- The low outer wall round one end of an indoor vehicle; the same part serves front and rear, 1,000 a year.
- Datum: the vehicle's vertical middle axis, and the ground.
- Floor plate behind it, 25 to 30 mm up: round end of R379, corner flats 351.5 mm from the axis and square to a line at 60 degrees from lengthwise.
- Two fixing tabs with outer faces 266 mm left and right, each with M4 threads 139 and 164 mm from the axle line, 52 mm up.
- Outside limit: R382 at the end, 269 mm at the sides. Covers begin 63 mm up.
- A rubber bumper, 29 to 50 mm up, and a switching strip are bonded on. The strip's 6 mm lead sleeve enters at the middle, 39.5 mm up.
- Mudguards of R94 surround the axle, 70 mm up. The front end swings 3.5 degrees about a line 60 mm above the axle.
- Knock: 500 N on the end.

Knocks decide how it sits. The inner face of the round end has the floor plate's own radius, 379 mm, and is pushed home against it. The 500 N then go into the plate's edge instead of four M4 screws. At the corner flats 0.5 mm is left free, so that the end touches first. With round 4.5 mm holes the screws could keep it from getting there: these leave an M4 screw 0.25 mm each way, while a rolled and bent sheet holds the 240 mm from its end to the farther holes only to about 0.5 mm. So the four holes are slots 4.5 mm high and 6 mm long, which leave 1 mm each way lengthwise.

It is 2 mm S235, cut flat by laser, rolled at the end and bent at the corners, then powder-coated. A 3 mm straight parts the roll from each corner bend. Outside it lies at R381 and 268 mm, 1 mm within the limit, and it stands from 25 to 62.5 mm.

Toward the wheel it is cut to R99, 5 mm from the mudguard. The front end's swing shifts it by 60 x sin 3.5° = 3.7 mm, and a sheet 0.5 mm too long, pushed home, brings the cut 0.5 mm nearer. That is 3.7 + 0.5 = 4.2 mm, which leaves 5 - 4.2 = 0.8 mm. A cut to R98, only 4 mm off, would be 0.2 mm short.

A 10 x 7 mm hole passes the strip's lead. A 4 mm high slot runs round each corner above the bumper.

The model, in build123d:

```python
"""Skirt."""

import math
from functools import cache
from build123d import *

SIDES = (-1, 1)  # left, right
CLEAR = {3: 3.4, 4: 4.5, 5: 5.5, 6: 6.6, 8: 9}  # ISO 273 medium


def polar(r, angle, about=(0, 0)):
    return about[0] + r * math.cos(math.radians(angle)), about[1] + r * math.sin(math.radians(angle))


CLEARANCE = 25
END_R, HALF_W = 382, 269
FACET, FACET_ANGLE, CORNER_R = 355, 60, 50  # the cut corners: distance from the centre, direction, blend
ARCH_CUT_FRONT = 99  # room for the front end's swing and for a long sheet
SIDE_SCREWS_X = (139, 164)
SKIRT_SCREW_Z = 52
SKIRT_HOLE_L = 6  # slots, so that the screws let the round end be pushed home
SKIRT_IN, SKIRT_T, SKIRT_TOP, SKIRT_FLAT = 1, 2, 62.5, 3
SKIRT_SLOT = (227, 246, 50.5, 54.5)  # from x on the side to y on the facet; bottom, top
EDGE_Z = 39.5
EDGE_SLEEVE = 6
AXLE_Z = 70
UP, DOWN = (Align.CENTER, Align.CENTER, Align.MIN), (Align.CENTER, Align.CENTER, Align.MAX)
CUT = Mode.SUBTRACT


def level(z, s=1):
    return Plane((0, 0, z), x_dir=(1, 0, 0), z_dir=(0, 0, s))


def seat(x, y, z, angle):
    """An upright face that looks toward angle, with its y up."""
    return Plane((x, y, z), x_dir=(*polar(1, angle + 90), 0), z_dir=(*polar(1, angle), 0))


def rod(d, z0, z1, points=((0, 0),), mode=Mode.ADD, on=Plane.XY):
    with Locations(on.offset(min(z0, z1))), Locations(*points):
        Cylinder(d / 2, abs(z1 - z0), align=UP, mode=mode)


def block(w, h, z0, z1, at=(0, 0), r=0, mode=Mode.ADD, on=Plane.XY):
    extrude(on.offset(min(z0, z1)) * oblong(w, h, r, at), abs(z1 - z0), mode=mode)


def holes(on, points, d, depth, lead=0):
    """Holes into the face on; lead: a chamfer or countersink at the mouth."""
    rod(d, -depth, 0, points, CUT, on)
    if lead:
        with Locations(on), Locations(*points):
            Cone(d / 2, d / 2 + lead, lead, align=DOWN, mode=CUT)


def oblong(w, h, r=0, at=(0, 0)):
    with BuildSketch() as sketch, Locations(at):
        RectangleRounded(w, h, r) if r else Rectangle(w, h)
    return sketch.sketch


def outline(points, radii=0):
    """A polygon with one radius for all corners, or one for each."""
    points = list(points)
    radii = list(radii) if isinstance(radii, (list, tuple)) else [radii] * len(points)
    if sum(a[0] * b[1] - a[1] * b[0] for a, b in zip(points, points[1:] + points[:1])) < 0:
        points, radii = points[::-1], radii[::-1]
    with BuildSketch() as sketch:
        Polygon(*points, align=None)
        for point, r in zip(points, radii):
            if r:
                fillet(sketch.vertices().sort_by_distance((*point, 0))[0], r)
    return sketch.sketch


def side_face(s, y=HALF_W):
    """The upright face at s * y, looking outward: a point x, z lies at x, -s * z on it."""
    return Plane((0, s * y, 0), x_dir=(1, 0, 0), z_dir=(0, s, 0))


def skirt_section(inset):
    """The whole area within the skirt's line from above, inset from the outside limit. A short straight parts the rolled end from the corner."""
    r, corner, facet, w = END_R - inset, CORNER_R - inset, FACET - inset, HALF_W - inset
    base = END_R - CORNER_R
    angle = FACET_ANGLE - math.degrees(math.atan2(SKIRT_FLAT, base) + math.acos((FACET - CORNER_R) / math.hypot(base, SKIRT_FLAT)))
    first = polar(SKIRT_FLAT, angle + 90, polar(base, angle))
    c, s = polar(1, FACET_ANGLE)
    second = ((facet - corner - s * (w - corner)) / c, w - corner)
    with BuildLine() as line:
        CenterArc((0, 0), r, -angle, 2 * angle)
        with BuildLine() as half:
            Line(polar(r, angle), polar(corner, angle, first))
            CenterArc(first, corner, angle, FACET_ANGLE - angle)
            Line(polar(corner, FACET_ANGLE, first), polar(corner, FACET_ANGLE, second))
            CenterArc(second, corner, FACET_ANGLE, 90 - FACET_ANGLE)
            Line(polar(corner, 90, second), (60, w))
        mirror(half.line, Plane.XZ)
        Line((60, w), (60, -w))
    return Face(Wire(line.edges()))


@cache
def make_skirt():
    x, y, z0, z1 = SKIRT_SLOT
    with BuildPart() as skirt:
        extrude(level(CLEARANCE) * skirt_section(SKIRT_IN), SKIRT_TOP - CLEARANCE, dir=(0, 0, 1))
        extrude(level(CLEARANCE) * skirt_section(SKIRT_IN + SKIRT_T), SKIRT_TOP, dir=(0, 0, 1), mode=CUT)
        rod(2 * ARCH_CUT_FRONT, -END_R, END_R, [(0, AXLE_Z)], CUT, Plane.XZ)
        for s in SIDES:
            for at in SIDE_SCREWS_X:
                block(SKIRT_HOLE_L, CLEAR[4], -10, 0, (at, -s * SKIRT_SCREW_Z), 2, CUT, side_face(s))
            c, n = polar(1, FACET_ANGLE)
            end = ((FACET - n * y) / c, y)
            slot = [(x, HALF_W + 5), (x, y - 10), polar(-10, FACET_ANGLE, end), polar(30, FACET_ANGLE, end)]
            extrude(level(z0) * outline([(u, s * v) for u, v in slot]), z1 - z0, mode=CUT)
        block(EDGE_SLEEVE + 4, EDGE_SLEEVE + 1, -10, 0, r=2, mode=CUT, on=seat(END_R, 0, EDGE_Z, 0))  # the contact strip's lead
    return skirt.part


result = make_skirt()
```
